Both ends of a robot's cabinet are closed by a flat panel that carries a fan and lets its air through, 100 panels a year. From the centreline and the floor: the side covers end 133.75 mm out, the top cover's underside is at 958.5 mm, and the base ends at 240 mm. Uprights behind the panel have M4 threads 125 mm to each side, at 266 and 936 mm. The fan is 120 mm square, with four 4.3 mm holes on a 105 mm square, a 115.6 mm duct and a 42 mm hub; its centre is at 864 mm. Fingers must not reach the blades from outside.

Here the grille is the only feature that needs thought, and a laser cuts it into the panel at no extra cost, so there is no separate guard to buy for the outside.

Four rings of slots, 4 mm wide, keep fingertips from the blades. They lie at radii of 22 to 52 mm, over the blades, and the middle stays closed in front of the hub. Four bridges, 7 mm wide, hold the rings together on the diagonals. About 33 cm² is open, roughly a third of the duct, which costs some air flow.

The panel is 1.5 mm DC01, 264.5 x 717.5 mm, with a 1.5 mm seam to each side cover. Its top edge lies at 958 mm, 0.5 mm under the top cover; a panel that reached up to 958.5 mm would meet the cover with no gap, and leave no room for the powder coat or an uneven frame. Plain 4.5 mm holes take the screws of uprights and fan, and the fan's frame stiffens the sheet round the slots. Two groups of four 6 mm holes lie near the bottom. The edges are deburred before powder coating.

The part in CadQuery (millimetres):

```python
"""Centre panel. Lies flat: y is the height above the floor, and the outer face is on top."""

import cadquery as cq

CLEAR = {3: 3.4, 4: 4.5, 5: 5.5, 6: 6.6, 8: 9, 10: 11}
FAN_S = 120  # side of the square frame
FAN_P = 105  # pitch of the four screw holes
BASE_H = 240
CABINET_H = 720
SKIN_T = 1.5
SEAM_X = 133
SEAM = 1.5
TOP_Z = BASE_H + CABINET_H
SKIN_LOW, SKIN_HIGH = BASE_H + 0.5, TOP_Z - SKIN_T - 0.5  # 0.5 clear of the base and of the top cover
SKIN_SCREW_X, SKIN_SCREW_Z = 8, (BASE_H + 26, TOP_Z - 24)
FAN_Z = TOP_Z - 96
GRILLE_R, GRILLE_W, GRILLE_BRIDGE = (22, 32, 42, 52), 4, 7
LOW_HOLES_X, LOW_HOLES_Z, LOW_HOLES_P, LOW_HOLES_D = 66, BASE_H + 67, 40, 6

panel = cq.Workplane("XY", origin=(0, (SKIN_LOW + SKIN_HIGH) / 2, 0)).box(
    2 * SEAM_X - SEAM, SKIN_HIGH - SKIN_LOW, SKIN_T, centered=(True, True, False)
)

bridges = [
    cq.Workplane("XY", origin=(0, FAN_Z, 0))
    .transformed(rotate=(0, 0, angle))
    .rect(FAN_S, GRILLE_BRIDGE)
    .extrude(SKIN_T)
    for angle in (-45, 45)
]
for r in GRILLE_R:
    slots = (
        cq.Workplane("XY", origin=(0, FAN_Z, 0))
        .circle(r + GRILLE_W / 2)
        .circle(r - GRILLE_W / 2)
        .extrude(SKIN_T)
    )
    for bridge in bridges:
        slots = slots.cut(bridge)
    panel = panel.cut(slots)

panel = (
    panel.faces(">Z")
    .workplane(origin=(0, FAN_Z, SKIN_T))
    .rarray(FAN_P, FAN_P, 2, 2)
    .hole(CLEAR[4])
)
panel = (
    panel.faces(">Z")
    .workplane(origin=(0, 0, SKIN_T))
    .pushPoints([(side * (SEAM_X - SKIN_SCREW_X), z) for side in (-1, 1) for z in SKIN_SCREW_Z])
    .hole(CLEAR[4])
)
for x in (-LOW_HOLES_X, LOW_HOLES_X):
    panel = (
        panel.faces(">Z")
        .workplane(origin=(x, LOW_HOLES_Z, SKIN_T))
        .rarray(LOW_HOLES_P, LOW_HOLES_P, 2, 2)
        .hole(LOW_HOLES_D)
    )

result = panel
```
